This plate lies on the worktop of a measuring cell and keeps a loading arm and three part pallets in fixed relation. x runs right from the worktop's middle, y back from its front edge, in mm.

- Arm axis at (-319, 665): four M8 bolts on a 132 circle, at 45° to the edges. Two 8 mm pins on that circle, fore and aft, are gripped by the plate.
- A socket 22 across hangs 14 below the arm's foot, on its axis.
- Pallet centres at x = -376, -124 and 128, y = 177. Each takes four M6 screws 56 from its centre (fore, aft, left, right) and two 6 mm pins 36 to left and right.
- Slots for M8 nuts run fore and aft under the 8 mm worktop at x = -365.7, -272.3 and -14.
- The instrument's base fills the area right of x = -79 and behind y = 360.
- The arm weighs about 230 N loaded and tilts or twists its foot with up to 150 Nm.
- 25 a year.

Taught positions hold only if arm and pallets share one piece, so a single plate carries both. It is 10 mm 6061, which gives the M6 screws 10 mm of thread and the pins a 10 mm grip.

The outline is an L: 898 mm wide in front, 556 mm wide behind y = 340. That leaves 11 mm beside the instrument's base and 20 mm in front of it, so the two never touch.

The arm's M8 bolts pass through 9 mm holes into the nuts below. With 150 Nm over bolt rows 93 mm apart, each of two bolts pulls 800 N, which the frame takes and not the plate. The 8 mm pin holes are reamed and set the arm's place. A 30 mm hole leaves 4 mm round the socket.

Four sunk M8 screws hold the plate itself, over the slots at x = -365.7 and -14. Routing cuts the outline and a drill jig places the holes.

The part in CadQuery (millimetres):

```python
"""Deck."""

import math
import cadquery as cq

EDGE = 0.3  # broken edge
CLEAR = {8: 9}
SUNK_HEAD = 2.24  # ISO 10642, of the thread's diameter
ARM_X, ARM_Y = -319, 665
BASE_SOCKET_HOLE = 30  # under the foot
FOOT_CIRCLE, FOOT_PIN = 66, 8
PALLET_FIRST, PALLET_PITCH, PALLET_Y = -376, 252, 177
PALLET_POST = 6
PALLET_POSTS = ((-56, 0), (56, 0), (0, -56), (0, 56))
PALLET_PIN, PALLET_PINS = 6, 36
LEFT, RIGHT, BACK = -646, 252, 850
NOTCH_X, NOTCH_Y = -90, 340
THICK, CORNER = 10, 5
INSTRUMENT_X = 326
ISOLATOR_X = 340


def circle(r, count, phase=0):
    angles = [math.radians(phase + k * 360 / count) for k in range(count)]
    return [(r * math.cos(a), r * math.sin(a)) for a in angles]


BEARERS = (ARM_X - FOOT_CIRCLE * math.cos(math.radians(45)), INSTRUMENT_X - ISOLATOR_X)
DECK_SCREWS = [(BEARERS[0], 70), (BEARERS[0], BACK - 30), (BEARERS[1], 70), (BEARERS[1], NOTCH_Y - 30)]
FOOT_BOLTS = [(ARM_X + x, ARM_Y + y) for x, y in circle(FOOT_CIRCLE, 4, 45)]
FOOT_PINS = [(ARM_X + x, ARM_Y + y) for x, y in circle(FOOT_CIRCLE, 2, 90)]
PALLET_X = [PALLET_FIRST + k * PALLET_PITCH for k in range(3)]
POST_SCREWS = [(x + dx, PALLET_Y + dy) for x in PALLET_X for dx, dy in PALLET_POSTS]
PALLET_DOWELS = [(x + dx, PALLET_Y + dy) for x in PALLET_X for dx, dy in circle(PALLET_PINS, 2)]

shape = ((LEFT, 0), (RIGHT, 0), (RIGHT, NOTCH_Y), (NOTCH_X, NOTCH_Y), (NOTCH_X, BACK), (LEFT, BACK))

result = (
    cq.Workplane("XY")
    .polyline(shape)
    .close()
    .extrude(THICK)
    .edges("|Z")
    .fillet(CORNER)
    .faces(">Z")
    .workplane(origin=(0, 0, 0))
    .pushPoints([(ARM_X, ARM_Y)])
    .hole(BASE_SOCKET_HOLE)
    .pushPoints(FOOT_BOLTS)
    .hole(CLEAR[8])
    .pushPoints(DECK_SCREWS)
    .cskHole(CLEAR[8], SUNK_HEAD * 8 + 2 * EDGE, 90)
    .pushPoints(FOOT_PINS)
    .hole(FOOT_PIN)
    .pushPoints(POST_SCREWS)
    .hole(PALLET_POST)
    .pushPoints(PALLET_DOWELS)
    .hole(PALLET_PIN)
)
```
